Lid of a plug-in server power supply that slides into a bay. Datum: x back from the front face, y left of the middle, z up from the underside (mm).

- Outside 68 wide, 40.4 high, 183 long; nothing proud.
- Sits on a steel channel: wall outsides at y ±33.09, 0.76 thick, tops at z 38.6, rear end x 182.1. Both walls have L slots: feet 2.5 high at z 34, x 81–91 and 125–135, open upward over their rear 6. M3 threads at z 34: left x 146; right x 64, 174.
- Front panel flanges fill the full width to x 44 left, 15.5 right.
- A fan fills x 0.8–28.8, y −7.6 to 32.4, z 0.2–40.2.
- Catch arm: z 38.4–39.2, inner edge y −24, tooth leaving at x 5–16 right. It turns inward about x 35.5; stop it at 6°.
- Rear: card 52 wide, top z 5.6; above it 3.2 l/s enters, openings 5 at most.
- A 111.5 × 51 × 0.1 label must not rub.
- 200,000 a year.

The lid must close quickly, breathe at the rear and stay flush. I press it from 0.76 mm galvanised steel in a progressive die, which suits the volume.

- **Fixing:** four pressed bridges, 5 long and 2 wide, drop into the L slots and slide 4 mm forward. They reach 0.65 into the 0.76 wall, so nothing stands inside. Three countersunk screws lock the slide.
- **Fan corner:** fan and sheet together would pass 40.4, so a 30 × 42 corner is left out. A 4.5 deep lip stiffens its rear edge.
- **Rear wall:** 55 square holes of 4.6 on a 5.8 pitch give about 1,155 mm², or 2.8 m/s. The wall ends at z 6.3, 0.7 above the card.
- **Catch stop:** a lance 3.6 wide is bent down at x 6, with its edge at y −20.8, where the arm arrives at 6°.
- **Label:** a recess 0.4 deep keeps its face 0.3 below the sliding surface.

The part in CadQuery (millimetres):

```python
"""Cover."""

from math import radians, tan
import cadquery as cq

LENGTH, WIDTH, HEIGHT = 183, 68, 40.4
SHEET, BEND, CORNER = 0.76, 1, 0.4  # 22 gauge, inner bend radius, radius of punched corners
FIT = 0.15
SIDE = WIDTH / 2
WALL = SIDE - SHEET - FIT  # outside of the base's walls
INSIDE = WALL - SHEET
SKIRT_LOW, SKIRT_FRONT, SKIRT_REAR = 29.5, 45, 152.4  # the cover's flange on the fan's side
SEAM_Z = 34
HOOK_XS = (84, 128)
HOOK_L = 5
HOOK_W = 2
HOOK_H = 0.8
COVER_SCREWS = [(146, 1), (64, -1), (174, -1)]  # x and side
SINK_D = 4.5
CLEAR_D = 3.4
RECESS_X, RECESS_L, RECESS_W, RECESS_DEEP = 113.6, 124, 55.4, 0.4
EDGE_NOTCH_X, EDGE_NOTCH_L = 115.5, 7
RELIEF, LIP = 1.2, 4.5  # slots beside bends; depth of the cover's inner lips
VENT, VENT_PITCH, VENT_COUNT, VENT_Z, GRILLE_LOW = 4.6, 5.8, (11, 5), 22.6, 6.3  # rear grille
FAN_BAY_X, FAN_BAY_Y = 30, -8  # cut-out in cover and floor
ARM_IN = -24
WINDOW = (5, 16)  # the tooth's way through wall and cover
LATCH_ROOT, LATCH_SWING = 35.5, 6  # x about which the catch arm turns; degrees to the stop
STOP_X, STOP_W, STOP_L = 6, 3.6, 4.4  # the lance's root, width and length
STOP_Y = ARM_IN + (LATCH_ROOT - STOP_X + SHEET) * tan(radians(LATCH_SWING))

free = SIDE - 1
tangent = SHEET + BEND  # from a flange's outside to where its bend begins
root, end = SIDE - tangent - CORNER, LENGTH - tangent - RELIEF
lip_root, fan_root = INSIDE - FIT - tangent - CORNER, FAN_BAY_X + tangent + CORNER


def bent(plane, inner, outside, low, start, stop):
    """Flange bent down from the top sheet to low, from start to stop along the plane's normal."""
    out = 1 if outside > inner else -1
    bend, inside = outside - out * tangent, outside - out * SHEET
    return (
        cq.Workplane(plane)
        .workplane(offset=start)
        .moveTo(inner, HEIGHT)
        .lineTo(bend, HEIGHT)
        .tangentArcPoint((outside, HEIGHT - tangent), relative=False)
        .lineTo(outside, low)
        .lineTo(inside, low)
        .lineTo(inside, HEIGHT - tangent)
        .tangentArcPoint((bend, HEIGHT - SHEET), relative=False)
        .lineTo(inner, HEIGHT - SHEET)
        .close()
        .extrude(stop - start)
    )


cover = (
    cq.Workplane("XY")
    .workplane(offset=HEIGHT)
    .polyline([
        (0, -SIDE), (WINDOW[0], -SIDE), (WINDOW[0], -free), (WINDOW[1] - RELIEF, -free),
        (WINDOW[1] - RELIEF, -root), (LENGTH - tangent, -root),
        (LENGTH - tangent, lip_root), (SKIRT_REAR, lip_root), (SKIRT_REAR, root),
        (SKIRT_FRONT - RELIEF, root), (SKIRT_FRONT - RELIEF, free),
        (fan_root + RELIEF, free), (fan_root + RELIEF, root), (fan_root, root),
        (fan_root, FAN_BAY_Y), (0, FAN_BAY_Y),
    ])
    .close()
    .extrude(-SHEET)
    .union(bent("YZ", -root, -SIDE, SKIRT_LOW, WINDOW[1], end))
    .union(bent("YZ", lip_root, SIDE, SKIRT_LOW, SKIRT_FRONT, SKIRT_REAR))
    .union(bent("YZ", lip_root, INSIDE - FIT, HEIGHT - LIP, SKIRT_REAR + RELIEF, end))  # lip inside the wall
    .union(bent("XZ", fan_root, FAN_BAY_X, HEIGHT - LIP, -root, -FAN_BAY_Y - RELIEF))  # lip behind the fan
    .union(bent("XZ", LENGTH - tangent - CORNER, LENGTH, GRILLE_LOW, -WALL, WALL))
)

notch = cq.Workplane("XY", origin=(EDGE_NOTCH_X, SIDE, HEIGHT)).box(
    EDGE_NOTCH_L, 2 * (SIDE - root), 2 * (SIDE - root)
)
cover = cover.cut(notch)

# recess for the label
recess = (
    cq.Workplane("XY", origin=(RECESS_X, 0, -RECESS_DEEP))
    .rect(RECESS_L + 2 * RECESS_DEEP, RECESS_W + 2 * RECESS_DEEP)
    .extrude(SHEET)
    .edges("|Z")
    .fillet(1 + RECESS_DEEP)
    .faces("<Z")
    .edges()
    .chamfer(RECESS_DEEP)
)
cover = cover.union(recess.translate((0, 0, HEIGHT - SHEET))).cut(recess.translate((0, 0, HEIGHT)))

# lance that stops the latch
slot = cq.Workplane("XY", origin=(STOP_X, STOP_Y, HEIGHT - SHEET)).box(
    STOP_L, STOP_W, SHEET, centered=False
)
lance = cq.Workplane("XY", origin=(STOP_X, STOP_Y, HEIGHT - SHEET / 2 - STOP_L)).box(
    SHEET, STOP_W, STOP_L, centered=(True, False, False)
)
cover = cover.cut(slot).union(lance)

for x in HOOK_XS:  # bridges that hook into the base
    for side in (-1, 1):
        hook = (
            cq.Workplane("XY", origin=(x, side * SIDE, SEAM_Z))
            .polyline([
                (-HOOK_L / 2, 0),
                (HOOK_L / 2, 0),
                (HOOK_L / 2 - HOOK_H, -side * HOOK_H),
                (-HOOK_L / 2 + HOOK_H, -side * HOOK_H),
            ])
            .close()
            .extrude(HOOK_W / 2, both=True)
        )
        cover = cover.union(hook.translate((0, -side * SHEET, 0))).cut(hook)

for x, side in COVER_SCREWS:
    wall = cq.Plane(origin=(x, side * SIDE, SEAM_Z), xDir=(1, 0, 0), normal=(0, side, 0))
    cover = (
        cover.copyWorkplane(cq.Workplane(wall))
        .pushPoints([(0, 0)])
        .cskHole(CLEAR_D, SINK_D, 90, depth=SHEET)
    )

vents = (
    cq.Workplane("YZ", origin=(LENGTH, 0, VENT_Z))
    .rarray(VENT_PITCH, VENT_PITCH, *VENT_COUNT)
    .rect(VENT, VENT)
    .extrude(-SHEET)
    .edges("|X")
    .fillet(CORNER)
)
result = cover.cut(vents)
```
